Hold a small air brake caliper at the tail of a lift arm's forearm, so that it straddles a fixed disc below. Datum is the tail's end face, a 61 mm square steel plate, and its centre. The middle of the brake pads is 25.5 mm beyond that face and 44.5 mm below its centre. The caliper's mounting face is upright, 71 mm beyond the datum face. It has two M6 threads 36 mm apart, 4 mm above the pads' middle. An air fitting comes out of it 20 mm above the pads' middle and needs a passage 14 mm wide. Its two guide pins reach 55 mm above the pads' middle, and rise up to 7 mm more as the pads wear. Braking pushes the pads sideways with 570 N. The disc's height may be 1.5 mm out either way. Indoor use. Sixty a year.

A flat arm out from the tail and a leg down behind the caliper make an L, so one bend in 4 mm plate does it. S355 welds to the tail. The plate is 65 mm wide, with a 4 mm inside bend radius.

The arm's top lies 23.5 mm above the datum centre and runs out 75 mm, which puts the leg's inner face on the caliper at 71 mm. The leg ends 9 mm below the pads' middle.

Worn pads set the arm's height. Its underside is 64 mm above the pads' middle. The guide pins rise to 55 + 7 = 62 mm, or to 63.5 mm with the caliper set 1.5 mm high, which leaves 0.5 mm. An arm 5 mm lower is 4 mm over the pins while the pads are new, but with the caliper set high they meet it after 2.5 mm of their 7 mm rise, and the lower pad then no longer grips.

The bolt holes are 6.6 mm slots with 1.5 mm of travel each way, to take up the disc's height error. A slot 14 mm wide passes the air fitting and stops 13 mm short of the bend.

Braking twists the arm with 570 N × 66 mm = 38 N m, or about 109 N/mm² in shear. It twists the leg with 570 N × 47.5 mm = 27 N m. Beside the slot two strips of 25.5 × 4 mm carry it, at about 100 N/mm² in shear.

The part in build123d (millimetres):

```python
"""Elbow bracket. Its top lies on z = 0; it runs out along +x, and its leg, which carries the caliper, is bent toward +z."""

from build123d import *

CLEAR = {5: 5.5, 6: 6.6, 12: 13.5}  # ISO 273 clearance holes
DISC_T = 4
CAP_T = 4
POT_TOP = 134
ELBOW_DISC_D = 204
ARM = 65
ARM_GAP = 10
ARM_TAIL = 52
PAD_D = 41
CALIPER_PORT = 20
YOKE_BACK = 45.5
BRACKET_T, BRACKET_R, BRACKET_DROP, BRACKET_BELOW, BRACKET_CORNER = 4, 4, 9, 9, 6  # the drop leaves the guide pins room to rise as the pads wear
BRACKET_PITCH, BRACKET_BOLT_Z, SLOT_W = 36, 4, 14
BRACKET_SET = 1.5
SLOT_TOP = 47  # the slot stops short of the bend
ARM_Z = POT_TOP + ARM_GAP + ARM / 2
ELBOW_PAD_R = (ELBOW_DISC_D - PAD_D) / 2
ELBOW_PAD_Z = POT_TOP - DISC_T / 2 - ARM_Z
BRACKET_H = ARM / 2 - BRACKET_DROP - ELBOW_PAD_Z  # top of the elbow bracket above the pad centre
BRACKET_L = ELBOW_PAD_R + YOKE_BACK + BRACKET_T - ARM_TAIL - CAP_T


def caliper_slots():
    """Slots for a caliper's air fitting and its two bolts; y runs up from the pad centre."""
    bottom = CALIPER_PORT - SLOT_W / 2
    with BuildSketch() as sketch:
        with Locations((0, (SLOT_TOP + bottom) / 2)):
            SlotOverall(SLOT_TOP - bottom, SLOT_W, rotation=90)
        with Locations((0, BRACKET_BOLT_Z)), GridLocations(BRACKET_PITCH, 0, 2, 1):
            SlotCenterToCenter(2 * BRACKET_SET, CLEAR[6], rotation=90)
    return sketch.sketch


height = BRACKET_H + BRACKET_BELOW
with BuildPart() as part:
    with BuildSketch(Plane.XZ):
        with BuildLine():
            FilletPolyline((0, 0), (BRACKET_L, 0), (BRACKET_L, height), radius=BRACKET_R + BRACKET_T)
            offset(amount=BRACKET_T, side=Side.LEFT)
        make_face()
    extrude(amount=ARM / 2, both=True)
    fillet(part.edges().filter_by(Axis.X).group_by(Axis.Z)[-1], BRACKET_CORNER)
    with BuildSketch(Plane((BRACKET_L, 0, BRACKET_H), x_dir=(0, 1, 0), z_dir=(-1, 0, 0))):
        add(caliper_slots())
    extrude(amount=BRACKET_T, mode=Mode.SUBTRACT)

result = part.part
```
